Over each drive wheel's suspension arm, a delivery robot needs a fixed seat for the top of a coil spring; 6,000 a year. Take heights from the chassis pan's top and y from the wheel's axle. The spring, 28 mm in outside diameter, stands upright at y = -50 and ends 53.5 mm above the pan. It pushes up with 96 N at rest and about 151 N at full bump. An 8 mm guide rod in its middle must be held from the same seat by its M6 end. The pan has M6 threads at y = -90 and y = 54, in line with the spring. Between them the arm's motor clamp, 32 mm wide, moves from y = -30 to 31 and rises to 25 mm above the pan, so nothing may stand there. At full bump the arm's tail, also 32 mm wide, comes 4 mm above the pan and reaches back to y = -62.

The seat has to straddle a moving clamp, so it becomes a bridge with a leg on each side. At 6,000 a year a blanking die pays, and the part is 3 mm S235 strip, 30 mm wide, bent four times and zinc-plated. The legs' inner faces stand at y = -73 and 37. That leaves 9 mm to the spring, 6 mm to the clamp at its foremost and about 11 mm to the arm's tail at full bump. With 151 N at y = -50 the top sees 151 × 23 × 87 / 110 = 2,750 N mm. The section beside the 6.2 mm rod hole has 36 mm³, so the stress is 77 MPa, about a third of yield. The feet turn outward, where a key reaches their screws from above, and their 6.6 mm holes allow for the bends' spread.

CAD program (build123d, mm):

```python
"""Spring bridge. z = 0 is the underside of its top, 53.5 above the pan's top; y = 0 is the wheel's axle. PAN_Z, PAN_TOP, AXLE_Z and BRIDGE_Z are heights above the floor."""

import math
from build123d import *

PAN_Z = 100
SHEET = 3
PAN_TOP = PAN_Z + SHEET


def outline(corners):
    """A face from corners (x, y) or (x, y, radius)."""
    points, runs = [Vector(*c[:2]) for c in corners], []
    for k, (corner, p) in enumerate(zip(corners, points)):
        a, b = (points[k - 1] - p).normalized(), (points[(k + 1) % len(points)] - p).normalized()
        radius, half = corner[2] if len(corner) > 2 else 0, math.radians(a.get_angle(b)) / 2
        leg = radius / math.tan(half)
        runs.append((p + a * leg, p + (a + b).normalized() * (radius / math.sin(half) - radius), p + b * leg) if radius else (p,))
    edges = []
    for run, following in zip(runs, runs[1:] + runs[:1]):
        if len(run) > 1:
            edges.append(Edge.make_three_point_arc(*run))
        if (following[0] - run[-1]).length > 1e-6:
            edges.append(Edge.make_line(run[-1], following[0]))
    face = Face(Wire(edges))
    return face if face.normal_at().Z > 0 else -face


def flange(start, end, thickness, steps, up=(0, 0, 1), radius=None):
    """Folds on at an edge of a sheet's underside, with the sheet to the left of start-end. steps: (angle, flat length after the bend); the inner radius is one thickness unless it is given."""
    start, along, up = Vector(start), Vector(end) - Vector(start), Vector(up).normalized()
    out, radius = along.normalized().cross(up), radius or thickness
    for angle, length in steps:
        centre = start + up * (radius + thickness if angle > 0 else -radius)
        axis = Axis((0, 0, 0), along * math.copysign(1, -angle))
        section = Face(Wire.make_polygon([start, start + along, start + along + up * thickness, start + up * thickness]))
        revolve(section, Axis(centre, axis.direction), abs(angle))
        start, up, out = centre + (start - centre).rotate(axis, abs(angle)), up.rotate(axis, abs(angle)), out.rotate(axis, abs(angle))
        extrude(Face(Wire.make_polygon([start, start + along, start + along + up * thickness, start + up * thickness])), length, dir=out)
        start += out * length


def holes(diameter, points, plane=Plane.XY, depth=SHEET):
    """Round holes from a plane, along its normal."""
    add([Solid.make_cylinder(diameter / 2, depth, Plane(plane.from_local_coords((*p[:2], 0)), z_dir=plane.z_dir)) for p in points], mode=Mode.SUBTRACT)


WHEEL_D = 173
AXLE_Z = WHEEL_D / 2
SPRING_Y = -50
SPRING_FITTED = 72
SPRING_SEAT = 2
BRIDGE_Z, BRIDGE_LEGS, BRIDGE_SCREWS_Y = AXLE_Z - SPRING_SEAT + SPRING_FITTED, (-73, 37), (-90, 54)

(back, front), rise = BRIDGE_LEGS, BRIDGE_Z - PAN_TOP
with BuildPart() as bridge:
    extrude(outline([(15, back + SHEET), (15, front - SHEET), (-15, front - SHEET), (-15, back + SHEET)]), SHEET)
    flange((15, front - SHEET, 0), (-15, front - SHEET, 0), SHEET, [(-90, rise - 3 * SHEET), (90, 21)])
    flange((-15, back + SHEET, 0), (15, back + SHEET, 0), SHEET, [(-90, rise - 3 * SHEET), (90, 21)])
    holes(6.2, [(0, SPRING_Y)])
    holes(6.6, [(0, y) for y in BRIDGE_SCREWS_Y], Plane.XY.offset(-rise))

result = bridge.part
```
